Hollow motor shaft for a wrist joint, 4,800 rpm, 1,000 a year. From its front end (z = 0) it carries:

- gear cam, bore 28, z = 7 to 17, keyed; thrust up to 128 N
- oil seal lip on 30, z = 20 to 24
- sliding bearing, bore 30, z = 26 to 30
- magnet ring, bore 33, z = 31.5 to 46.5, bonded
- fixed bearing, bore 30, z = 53.5 to 57.5, located both ways
- brake disc hub, bore 28, z = 61.5 to 68.5, keyed in line with the cam; 1.5 N m
- encoder ring, bore 27, z = 69.5 to 74.5

A cable tube of 20 runs through it at output speed. Its seal (26 x 4) sits in the shaft's front end and its bearing (25 x 4) in the rear end. Keys are 2 x 2 x 6. The front is in grease; the rear must stay dry.

The seal lip runs at π x 0.030 x 80 = 7.5 m/s, which would score soft steel. I turn the shaft from C45, harden it under the seal and grind the seats.

The diameters rise from both ends towards the magnets, so every piece slides on from its own side. The magnet ring stops at a 36 collar. The fixed bearing sits between a 32 shoulder and a retaining ring in a groove 29.1 in diameter and 1 wide. A circlip in front keeps the cam against the 30 journal.

The brake puts 1.5 / 0.014 = 107 N on its key. On about 4 mm of straight flank and the 0.8 mm that stands out into the hub, that is 33 MPa, so the short key will do.

The bore is 21, 0.5 mm clear of the cable tube. The pockets for seal and bearing leave walls of about 1 mm at the two ends, which call for care in turning.

CAD program (CadQuery, mm):

```python
"""Small rotor shaft. z counts from the joint's output seam, so the shaft's front end, the brief's z = 0, lies at z = 31 here."""

import cadquery as cq

SLIP = 0.04
BOND = 0.05
TIGHT = 0.01
LEAD = 0.5  # lead-in chamfer
WAVE = 1
BEARING_LIP = 1.5
RETAINER_GROOVE = 1
GEAR_PILOT = 3
CODE_DISC = 1.5
CODE_HUB = 3.5
NOSE, NOSE_SEAL, TAIL_BEARING = 7, 4, 4  # the rotor shaft's nose, and what runs between shaft and cable tube

# J5 and J6
BEARING_W, CUP_LENGTH, SPLINE_W = 16, 32, 10
STACK, WINDING, ROTOR_BORE = 15, 4.5, 33
SHAFT_BORE, SEAT, JOURNAL, SHOULDER = 21, 28, 30, 32
BALL_W, SEAL_W, BRAKE_W = 4, 4, 12
KEY, CLIP = (2, 6, 1.2), (26.6, 1.5)
RETAINER, LAND = 29.1, 3  # the groove's diameter, and the journal beyond that groove
TAIL_D, NOSE_SEAL_D = 25, 26

# stations along z, from the seam at the output (0) to the cap
plate_z = BEARING_W + CUP_LENGTH
spline_z = plate_z - SPLINE_W
seal_z = plate_z + GEAR_PILOT
wave_z = seal_z + SEAL_W + 1
front_z = wave_z + WAVE
stack_z = front_z + BALL_W + 1.5
stack_end = stack_z + STACK
wall_z = stack_end + WINDING + 1
rear_z = wall_z + BEARING_LIP
brake_z = rear_z + BALL_W
rear_end = brake_z + RETAINER_GROOVE + LAND
step = brake_z + BRAKE_W
nose, tail = spline_z - NOSE, step + CODE_HUB + CODE_DISC
key_z = (spline_z + SPLINE_W / 2, (rear_end + step) / 2)

seat, journal, magnets, code = SEAT - SLIP / 2, JOURNAL + TIGHT, ROTOR_BORE - BOND, SEAT - 1 - SLIP / 2


def ring(outer, inner, z0, z1):
    return cq.Workplane("XY", origin=(0, 0, z0)).circle(outer / 2).circle(inner / 2).extrude(z1 - z0)


# (diameter, z)
corners = [
    (SHAFT_BORE, nose + NOSE_SEAL), (NOSE_SEAL_D, nose + NOSE_SEAL), (NOSE_SEAL_D, nose), (seat, nose),
    (seat, plate_z), (journal - 2 * LEAD, plate_z), (journal, plate_z + LEAD), (journal, front_z + BALL_W),
    (SHOULDER, front_z + BALL_W), (SHOULDER, stack_z),
    (magnets - 2 * 0.2, stack_z), (magnets, stack_z + 0.2), (magnets, stack_end),
    (ROTOR_BORE + 3, stack_end), (ROTOR_BORE + 3, stack_end + 2), (SHOULDER, stack_end + 2), (SHOULDER, rear_z),
    (journal, rear_z), (journal, rear_end - LEAD), (journal - 2 * LEAD, rear_end), (seat, rear_end),
    (seat, step), (code, step), (code, tail),
    (TAIL_D + SLIP / 2, tail), (TAIL_D + SLIP / 2, tail - TAIL_BEARING), (TAIL_D - 1.5, tail - TAIL_BEARING),
    (TAIL_D - 1.5, tail - TAIL_BEARING - LEAD), (SHAFT_BORE, tail - TAIL_BEARING - LEAD),
]

part = (
    cq.Workplane("XZ")
    .polyline([(d / 2, z) for d, z in corners])
    .close()
    .revolve(360, (0, 0, 0), (0, 1, 0))
)
part = part.faces("<Z").edges().chamfer(0.3)
part = part.faces(">Z").edges().chamfer(0.3)

part = part.cut(ring(JOURNAL, CLIP[0], spline_z - CLIP[1] - 0.1, spline_z))  # DIN 471 groove
part = part.cut(ring(SHOULDER, RETAINER, brake_z, brake_z + RETAINER_GROOVE))  # for the fixed bearing's retaining ring

keyseats = (  # DIN 6885 keyseats
    cq.Workplane("YZ", origin=(SEAT / 2, 0, 0))
    .pushPoints([(0, z) for z in key_z])
    .slot2D(KEY[1], KEY[0], 90)
    .extrude(-KEY[2])
)

result = part.cut(keyseats)
```
